- Housing for the rotary valve by which an operator sets the speed of a grinder's hydraulic table.
- Datum: a vertical pad on the bed, 90 wide and 140 high, and the spool's axis, which stands square to the pad's middle (mm).
- The pad has four M8 threads, 22 to each side of the axis and 54 above and below.
- Spool: ground steel, 29.97 in diameter, from 1 to 120 in front of the pad. Its 8 mm cross hole lies at 55. O-rings 25 × 3 sit in its grooves at 9 and 85, and must not be dragged over the ports.
- A flat on the spool at 105 meets an M10 stop screw from above, whose tip ends 11 from the axis.
- Pipes arrive from left and right at 55, with G1/2 unions; their thread is 14 long.
- A cover's inside lies 165 in front of the pad.
- Oil: 40 l/min, at most 40 bar.
- 60 a year.

Cast iron lets a steel spool turn in it without a bush. The body is milled from bar. Its bore is honed last, after the ports are drilled, so that no burr is left in the 0.03 mm of play.

The body is 70 square and 120 long. The width comes from the unions: each port is drilled 17.5 deep, and 2.5 of metal remain before the 30 mm bore. From there an 8 mm passage matches the spool's cross hole. At 40 l/min it runs at 13 m/s. The point of a 19 mm drill is 5.7 long and would break into the bore, so the drill stops short and an end mill finishes each port to a flat bottom.

The bore is open at both ends. The spool enters from the front with its front ring on, and the rear ring follows from behind before the body is mounted, so neither crosses a port. From 98 onward the bore is 34 wide, and the front ring, 31 outside, passes the stop screw's thread untouched. Chamfers from 33 to 30 lead both rings in.

The foot is 128 high and 15 thick. It puts the M8 screws above and below the body, where a key reaches them from the front.

The model, in FreeCAD:

```python
"""Throttle body, lying on its back: z runs forward from the pad along the spool's axis, and y is up once it is mounted. FRONT, UP and DOWN are named as it lies."""

import FreeCAD as App
import Part
from FreeCAD import Vector

RIGHT = Vector(1, 0, 0)
FRONT = Vector(0, -1, 0)
UP = Vector(0, 0, 1)
DOWN = Vector(0, 0, -1)
SIDES = (-1, 1)
CLEARANCE = 9  # M8
G_HALF = 20.96  # ISO 228 pipe threads
PITCH = 1.814
STUD = 14  # the unions' thread length

VALVE_LENGTH = 120
VALVE_PORT = 55
VALVE_STOP = 105
SPOOL_D = 30
SPOOL_TIP = 11
VALVE_HALF = 35
VALVE_FOOT = 64
VALVE_BORE = 8
VALVE_RELIEF, VALVE_LAND = SPOOL_D + 4, VALVE_STOP - 7  # the bore is wider where the front ring passes the stop screw
VALVE_GRIP = 15
VALVE_SCREWS = [Vector(x, y, VALVE_GRIP) for x in (-22, 22) for y in (-54, 54)]
SPOOL_STOP_SCREW_D = 10


def both_sides(half):
    """Closes half a section by its mirror image."""
    return half + [(-y, z) for y, z in reversed(half)]


def fillet_along_x(shape, corners, radius):
    """Rounds the edges along x that run through corners (y, z), on both sides."""
    edges = []
    for e in shape.Edges:
        c = e.CenterOfMass
        if any(Vector(c.x, abs(c.y), c.z).distanceToPoint(Vector(0, y, z)) < 1e-4 for y, z in corners):
            edges.append(e)
    return shape.makeFillet(radius, edges)


section = both_sides([(VALVE_FOOT, 0), (VALVE_FOOT, VALVE_GRIP), (VALVE_HALF, VALVE_GRIP), (VALVE_HALF, VALVE_LENGTH)])
points = [Vector(-VALVE_HALF, y, z) for y, z in section]
body = Part.Face(Part.makePolygon(points + points[:1])).extrude(RIGHT * (2 * VALVE_HALF))
body = fillet_along_x(body, [(VALVE_HALF, VALVE_GRIP)], 11)
body = fillet_along_x(body, [(VALVE_FOOT, VALVE_GRIP), (VALVE_HALF, VALVE_LENGTH)], 2)

# spool bore, chamfered at both ends of the land
cuts = [
    Part.makeCylinder(SPOOL_D / 2, VALVE_LAND),
    Part.makeCone(SPOOL_D / 2 + 1.5, SPOOL_D / 2, 1.5),
    Part.makeCone(SPOOL_D / 2, SPOOL_D / 2 + 1.5, 1.5, Vector(0, 0, VALVE_LAND - 1.5)),
    Part.makeCylinder(VALVE_RELIEF / 2, VALVE_LENGTH - VALVE_LAND, Vector(0, 0, VALVE_LAND), UP),
]

# ports G1/2, ISO 1179
for s in SIDES:
    mouth, way = Vector(s * VALVE_HALF, 0, VALVE_PORT), Vector(-s, 0, 0)
    cuts += [
        Part.makeCylinder((G_HALF - PITCH) / 2, STUD + 3.5, mouth, way),
        Part.makeCylinder(G_HALF / 2, STUD + 0.5, mouth, way),
        Part.makeCylinder(VALVE_BORE / 2, VALVE_HALF - 5, mouth, way),
    ]

# stop screw
cuts.append(Part.makeCylinder(SPOOL_STOP_SCREW_D / 2, VALVE_HALF - SPOOL_TIP, Vector(0, VALVE_HALF, VALVE_STOP), FRONT))

# clearance holes in the foot
cuts += [Part.makeCylinder(CLEARANCE / 2, VALVE_GRIP, seat, DOWN) for seat in VALVE_SCREWS]

for tool in cuts:
    body = body.cut(tool)

result = body.removeSplitter()
Part.show(result)
```
